- Hangs an air cylinder under a gripper's top plate by its front face. The cylinder lies level and pulls a sliding jaw toward itself.
- Datum: the top plate's underside, and the cylinder's front face.
- Top plate: two M8 threads 36 mm apart, 22 mm behind the front face.
- Cylinder: 65 mm square, axis 62 mm below the top plate. Its front has a 40 mm nose, 18 mm long, and four M8 threads at 46.5 mm square.
- Force: 990 N forward against the hanger when gripping; up to 1,180 N backward when the jaw opens against an obstacle.
- Works in card dust and is hosed down. Make 1,000 a year.

Gripping presses the cylinder's front face against whatever holds it, so an upright leg in front of that face takes the working force directly. A second leg above the cylinder screws to the top plate. That is an angle, so it is sawn from extruded aluminium with 10 mm walls, then drilled.

The upright leg is 100 mm deep and 72 mm wide. It has a 40 mm hole that centres the nose and four 9 mm holes round it, each with at least 8 mm of metal beside it. The upper leg is 50 mm long and clears the cylinder by about 20 mm.

The highest stress is in the upper leg, across its two 9 mm screw holes: 1,180 N × 57 mm on 54 × 10 mm gives 75 MPa, modest for 6061-T6. The finish is paint.

CAD program (CadQuery, mm):

```python
"""Cylinder hanger.

Y is height, and the top plate's underside lies at Y = -12. The cylinder's front face lies at Z = 0, and Z points forward.
"""

import cadquery as cq

CLEARANCE = {3: 3.4, 4: 4.5, 5: 5.5, 6: 6.6, 8: 9, 10: 11, 12: 13.5, 16: 17.5, 24: 26}

TOP_PLATE = 12
ANGLE, ANGLE_LONG, ANGLE_SHORT = 10, 100, 50  # the angle's wall and its two legs; its root radius is half its wall
HANGER_LENGTH = 72
ROD_Z = -74
CYLINDER_NOSE = 40


def angle_section(down, across, wall):
    """Its heel is the origin."""
    return [(0, 0), (-down, 0), (-down, -wall), (-wall, -wall), (-wall, -across), (0, -across)]


length = HANGER_LENGTH
top = -TOP_PLATE
down = ANGLE_LONG
across = ANGLE_SHORT
wall = ANGLE

piece = (
    cq.Workplane("YZ", origin=(0, top, wall))
    .polyline(angle_section(down, across, wall))
    .close()
    .extrude(length / 2, both=True)
    .edges(cq.selectors.NearestToPointSelector((0, top - wall, 0)))
    .fillet(wall / 2)
)

angle_holes = (
    cq.Workplane("XZ", origin=(0, top - wall, -22))
    .pushPoints([(-18, 0), (18, 0)])
    .circle(CLEARANCE[8] / 2)
    .extrude(-wall)
)
cylinder_screws = (
    cq.Workplane("XY", origin=(0, ROD_Z, wall))
    .rarray(46.5, 46.5, 2, 2)
    .circle(CLEARANCE[8] / 2)
    .extrude(-wall)
)
cylinder_nose = (
    cq.Workplane("XY", origin=(0, ROD_Z, wall))
    .circle(CYLINDER_NOSE / 2)
    .extrude(-wall)
)

result = piece.cut(angle_holes).cut(cylinder_screws).cut(cylinder_nose)
```
